Design the hinged lid of a bedside tank unit; a carer opens it by hand to lift out the tanks. Lengths run back from the unit's front, heights from the floor, sides from the centreline.

- Hinge axis: 680 back, 437 high. Two friction hinges of 2 N m each must hold the lid at any angle. Each ends in a 14 mm square pivot and a steel plate, 44 across and 3 thick, its inner face 193.6 out, with M3 threads at 16 radius, 80, 160 and 260 degrees up from straight back.
- Seat: the body slopes from 386 high at 15 back to 421 at 240, then curves over 433 at 450, falls to 427 at 609 and rises to 452 at 650. Behind that lie the hinges' barrel, out to 189, and an end cap outside each lug, all 56 across about the axis.
- Keypad: right front corner, 98 to 210 out. Keys and window, to 205 back, must stay free.
- Hose neck at the front: 54 across, 50 left, 366 high.
- Tallest tank: 449 high, 338 to 550 back.
- Stop strap: screwed on at 322 back, 33 right, 442 high.

Unit limits: 480 wide, 550 high. 500 a year.

The hinges set the weight. Their 4 N m hold a centre of mass about 310 mm ahead of the axis up to 4 / (9.81 x 0.31) = 1.3 kg. A 3 mm ABS shell comes to about 1.1 kg; 4 mm would be too heavy. I mould it in one piece, with ribs instead of thickness.

Two long ribs stiffen the crown and still pass over the tall tank. Two cross ribs, 20 mm apart, carry the boss for the stop strap, so its pull spreads over the full width.

The hem lies on the front slope. Further back a gap opens, from 0.3 mm at 240 to 1.1 mm at 450 and about 1.5 mm from 560 on, so one known area bears. The right front corner is cut away to 209 mm back, which frees keys and window. A low hood rises over the hose.

At the rear two lugs reach down to the axis. Each has a flat seat for its steel plate and a square hole that clears the pivot. The torque therefore goes through the plate and three screws, at up to 52 N each as they are unevenly spaced, not into a plastic square.

The model, in CadQuery:

```python
"""Lid."""

import math
import cadquery as cq

SIDE = "XZ"  # sketches in x and z; heights run toward -y
FAR = 1000  # past any piece


def tan(degrees):
    return math.tan(math.radians(degrees))


def polar(radius, degrees):
    return radius * math.cos(math.radians(degrees)), radius * math.sin(math.radians(degrees))


def outline(corners, height, grow=0.0, on="XY"):
    """A closed outline through corners (x, y) or (x, y, radius), moved outward by grow."""
    points = [cq.Vector(c[0], c[1]) for c in corners]
    hand = math.copysign(1, sum(a.x * b.y - b.x * a.y for a, b in zip(points, points[1:] + points[:1])))
    bends = []
    for k, point in enumerate(points):
        before, after = (point - points[k - 1]).normalized(), (points[(k + 1) % len(points)] - point).normalized()
        turn = math.atan2(before.cross(after).z, before.dot(after))
        out = cq.Vector(before.y + after.y, -before.x - after.x).normalized() * hand
        point = point + out * (grow / math.cos(turn / 2))
        convex = math.copysign(1, turn * hand)
        radius = max(corners[k][2] + grow * convex, 0.3) if len(corners[k]) > 2 and corners[k][2] else 0
        leg = radius * math.tan(abs(turn) / 2)
        bends.append((point - before * leg, point - out * (convex * radius * (1 / math.cos(turn / 2) - 1)), point + after * leg))
    path = cq.Workplane(on).workplane(offset=height).moveTo(bends[0][0].x, bends[0][0].y)
    for (start, middle, end), following in zip(bends, bends[1:] + bends[:1]):
        if (end - start).Length > 1e-6:
            path = path.threePointArc(middle, end)
        if (following[0] - end).Length > 1e-6:
            path = path.lineTo(following[0].x, following[0].y)
    return path.wire()


def rect(x0, x1, y0, y1, radius=0):
    return [(x0, y0, radius), (x1, y0, radius), (x1, y1, radius), (x0, y1, radius)]


def centred(x, y, length, width, radius=0):
    return rect(x - length / 2, x + length / 2, y - width / 2, y + width / 2, radius)


def prism(corners, h0, h1, draft=0.0, grow=0.0, on="XY"):
    """An outline extruded from height h0 to h1 over a plane; it narrows toward h1 by the draft."""
    first = outline(corners, h0, grow, on)
    if not draft:
        return first.extrude(h1 - h0)
    last = outline(corners, h1, grow - abs(h1 - h0) * tan(draft), on)
    return cq.Workplane(obj=cq.Solid.makeLoft([first.val(), last.val()], True))


def rod(at, d, h0, h1, draft):
    """A round of diameter d at height h0; it narrows toward h1 by the draft."""
    length = abs(h1 - h0)
    cone = cq.Solid.makeCone(d / 2, d / 2 - length * tan(draft), length, cq.Vector(at[0], at[1], h0), cq.Vector(0, 0, math.copysign(1, h1 - h0)))
    return cq.Workplane(obj=cone)


def under(curve, drop=0.0):
    """All that lies below a side-view curve, lowered by drop."""
    return prism([(curve[0][0], -FAR), *curve, (curve[-1][0], -FAR)], -FAR, FAR, grow=-drop, on=SIDE)


HALF_WIDTH = 210
DRAFT, FINE_DRAFT = 1, 0.6
RAMP_FOOT, RAMP_HEAD = (-40, 377), (240, 421)  # the lid lies on this slope
HINGE = (680, 437)
LID_TOP = [(-40, 392), (270, 464, 1000), (470, 467, 2000), (622, 461, 110), (720, 503)]
LID_BROW = 13  # ahead of here the hem is raised; the body begins just behind
LID_HEM = [(-40, 396), (LID_BROW - 1, 396), (LID_BROW, RAMP_FOOT[1] + (LID_BROW - RAMP_FOOT[0]) * (RAMP_HEAD[1] - RAMP_FOOT[1]) / (RAMP_HEAD[0] - RAMP_FOOT[0])),
           (*RAMP_HEAD, 700), (450, 438.5, 1500), (609, 428), (760, 523)]
LID_X = (0, 693)
NOTCH_Y, NOTCH_RAMP = -95, [(209, 421), (264, 461)]  # the lid's corner over the keypad
LID_PLAN = [(LID_X[0], NOTCH_Y, 5), (NOTCH_RAMP[0][0], NOTCH_Y, 1), (NOTCH_RAMP[0][0], -HALF_WIDTH, 5), (LID_X[1], -HALF_WIDTH, 5), (LID_X[1], HALF_WIDTH, 5), (LID_X[0], HALF_WIDTH, 5)]
LID_WALL = 3
LID_GATE = 340
LINE_Y = 50
LUG_Y, LUG_T, LUG_BACK, LUG_DROP = 190, 4, 11.8, 22.5
HINGE_PLATE_D = 44
HINGE_PLATE_Y = LUG_Y + 3.6
LUG_SCREWS, LUG_SCREW_Y = [polar(16, a) for a in (80, 160, 260)], LUG_Y + 0.3  # M3 with a locking patch, their heads sunk in the lug
PIVOT = centred(0, 0, 14, 14, 2)
CHECK_Y = -33
CHECK_HEAD = (322, CHECK_Y)
CHECK_Z = 442
PILOT_42 = 3.3


def lid_body(inset=0.0):
    (x0, z0), (x1, z1) = NOTCH_RAMP
    brow = cq.Plane((0, LINE_Y, 406), (0, 1, 0), (1, 0, tan(10)))
    hood = [(-110, -30), (-110, -8), (-25, 0, 200), (25, 0, 200), (110, -8), (110, -30)]
    ramp = prism([(2 * x0 - x1, 2 * z0 - z1), (2 * x1 - x0, 2 * z1 - z0), (2 * x0 - x1, 2 * z1 - z0)], 0, 220, 0, inset, SIDE)
    return (
        under(LID_TOP, inset)
        .union(prism(hood, -20, 130, 0, -inset, brow))  # low hood over the hose
        .intersect(prism(LID_PLAN, 380, 500, DRAFT, 0.4 - inset))
        .cut(ramp.intersect(prism(rect(100, 400, -260, NOTCH_Y + 0.1, 1), 380, 520, -DRAFT, inset)))
    )


def pivot_seat(side, reach):
    """The flat seat of a hinge plate, and the hole through which the pivot passes free of the lug."""
    on = cq.Plane((HINGE[0], 0, HINGE[1]), (1, 0, 0), (0, side, 0))
    seat = cq.Workplane(on).workplane(offset=HINGE_PLATE_Y).circle((HINGE_PLATE_D + 2) / 2).extrude(reach - HINGE_PLATE_Y)
    return seat.union(prism(PIVOT, LUG_Y - 1, HINGE_PLATE_Y + 1, grow=0.3, on=on))


drilled = True

foot = HINGE[1] - LUG_DROP
mid_wall = lid_body(LID_WALL / 2)
lid = lid_body().cut(under(LID_HEM)).cut(lid_body(LID_WALL))

lug = [(HINGE[0] - 36, 500), (HINGE[0] - 20, foot, 14), (HINGE[0] + LUG_BACK - 0.3, foot, 10), (HINGE[0] + LUG_BACK + 0.5, 500)]
lug_limit = mid_wall.union(under(LID_HEM, -0.5))
for side in (-1, 1):  # hinge lugs
    blade = prism(centred(HINGE[0], side * (LUG_Y + LUG_T / 2), 80, LUG_T - 0.5), foot - 1, 500, -FINE_DRAFT + 0.1)
    blade = blade.intersect(prism(lug, -FAR, FAR, on=SIDE)).intersect(lug_limit)
    lid = lid.union(blade).cut(pivot_seat(side, LUG_Y + LUG_T + 2))

if drilled:  # countersunk for ISO 10642 M3
    for side in (-1, 1):
        for x, z in LUG_SCREWS:
            screw = (
                cq.Workplane("XY", origin=(HINGE[0] + x, side * LUG_SCREW_Y, HINGE[1] + z))
                .polyline([(r, -side * h) for r, h in [(0, 1), (4.36, 1), (1.7, -1.66), (1.7, -5), (0, -5)]])
                .close()
                .revolve(360, (0, 0, 0), (0, 1, 0))
            )
            lid = lid.cut(screw)

lid = lid.union(prism(centred(LID_GATE, HALF_WIDTH - 0.6, 14, 2, 0.9), 428, 434, DRAFT).cut(under(LID_HEM)))  # pad for the gate

for y in (-60, 150):  # ribs under the crown
    rib = prism(rect(270, 600, y - 1, y + 1), 470, 450, FINE_DRAFT)
    lid = lid.union(rib.intersect(under(LID_TOP, 1)).cut(under(LID_TOP, 11)))

x = CHECK_HEAD[0]  # two cross ribs carry the check strap's boss
ribs = [rect(x + side - 1.1, x + side + 1.1, 2 - HALF_WIDTH, HALF_WIDTH - 2) for side in (-10, 10)] + [centred(*CHECK_HEAD, 20, 2.2)]
for rib in [prism(corners, 470, CHECK_Z, FINE_DRAFT) for corners in ribs] + [rod(CHECK_HEAD, 9, 470, CHECK_Z, FINE_DRAFT)]:
    lid = lid.union(rib.intersect(mid_wall))
lid = lid.cut(rod(CHECK_HEAD, PILOT_42 + 0.1, CHECK_Z, CHECK_Z + 17, FINE_DRAFT))

result = lid
```
